The two jaws of our pruning shears cross on this part. From its head downward it passes through:

1. the blade, 3.5 mm thick, with an 8 mm bore, which swings 50° at every cut;
2. the fixed jaw, 4 mm thick, with a square hole of 6.35 mm, corners rounded 1.3 mm;
3. a washer, 1.6 mm thick with a 6.4 mm bore;
4. an M6 nylon-insert locknut, 7 mm high.

The fitter sets about 0.03 mm of end play with one spanner, and the setting must survive years of the blade swinging back and forth. At the hardest squeeze on the thickest stem the blade pushes sideways with 1,280 N. There is grease in the joint but no seal, so sap and water get in. Owners take it apart to change blades. Yearly need: 200,000.

The swinging blade would unwind any nut whose bolt can turn, so the bolt is keyed to the fixed jaw. Below the journal sits a 6.15 mm square: 0.2 mm smaller than its hole, it enters even with plating and scatter, and at 7.6 mm across its corners it can turn only a few degrees.

The journal is ground to 7.95 mm, 0.05 mm under the bore. Over its 3.3 mm length 1,280 N makes about 50 MPa. It is shorter than the blade is thick, so it never lands on the fixed jaw and the nut alone sets the end play.

The square is 3.8 mm long and ends inside the jaw, clear of the washer. The M6 thread starts within the washer and leaves about 1.4 mm beyond the nut.

I head the bolt cold from 23MnB4, roll the thread, harden it to class 8.8 and nickel plate it. The 19.4 mm head spreads over the blade; a shallow ring groove marks its top.

The model, in CadQuery:

```python
"""Pivot bolt."""

import cadquery as cq

PIVOT_D = 8
PIVOT_PLAY = 0.05
HEAD_D, HEAD_H, HEAD_TOP_D, HEAD_RIM = 19.4, 3, 15, 1.2
RING_D, RING_W, RING_DEPTH = 11.7, 0.9, 0.4
SHANK_L = 3.3
SQUARE = 6.15
SQUARE_R = 1.3
SQUARE_L = 3.8
THREAD_D = 6
THREAD_PITCH = 1
BOLT_L = 17.5


def turned(profile):
    """A round piece from its half section, as (radius, z)."""
    return cq.Workplane("XZ").polyline(profile).close().revolve(360, (0, 0, 0), (0, 1, 0))


BOLT_HEAD = [(0, HEAD_H), (RING_D / 2 - RING_W / 2, HEAD_H), (RING_D / 2, HEAD_H - RING_DEPTH), (RING_D / 2 + RING_W / 2, HEAD_H),
             (HEAD_TOP_D / 2, HEAD_H), (HEAD_D / 2, HEAD_RIM), (HEAD_D / 2, 0)]

shank, neck, thread_from = (PIVOT_D - PIVOT_PLAY) / 2, (THREAD_D - 0.65 * THREAD_PITCH) / 2, SHANK_L + SQUARE_L + THREAD_PITCH
square = (
    cq.Workplane("XY", origin=(0, 0, -SHANK_L))
    .rect(SQUARE, SQUARE)
    .extrude(-SQUARE_L)
    .edges("|Z")
    .fillet(SQUARE_R)
)
bolt = turned([*BOLT_HEAD, (shank, 0), (shank, -SHANK_L), (neck, -SHANK_L), (neck, -thread_from),
               (THREAD_D / 2, -thread_from), (THREAD_D / 2, -BOLT_L), (0, -BOLT_L)]).union(square)

result = bolt
```
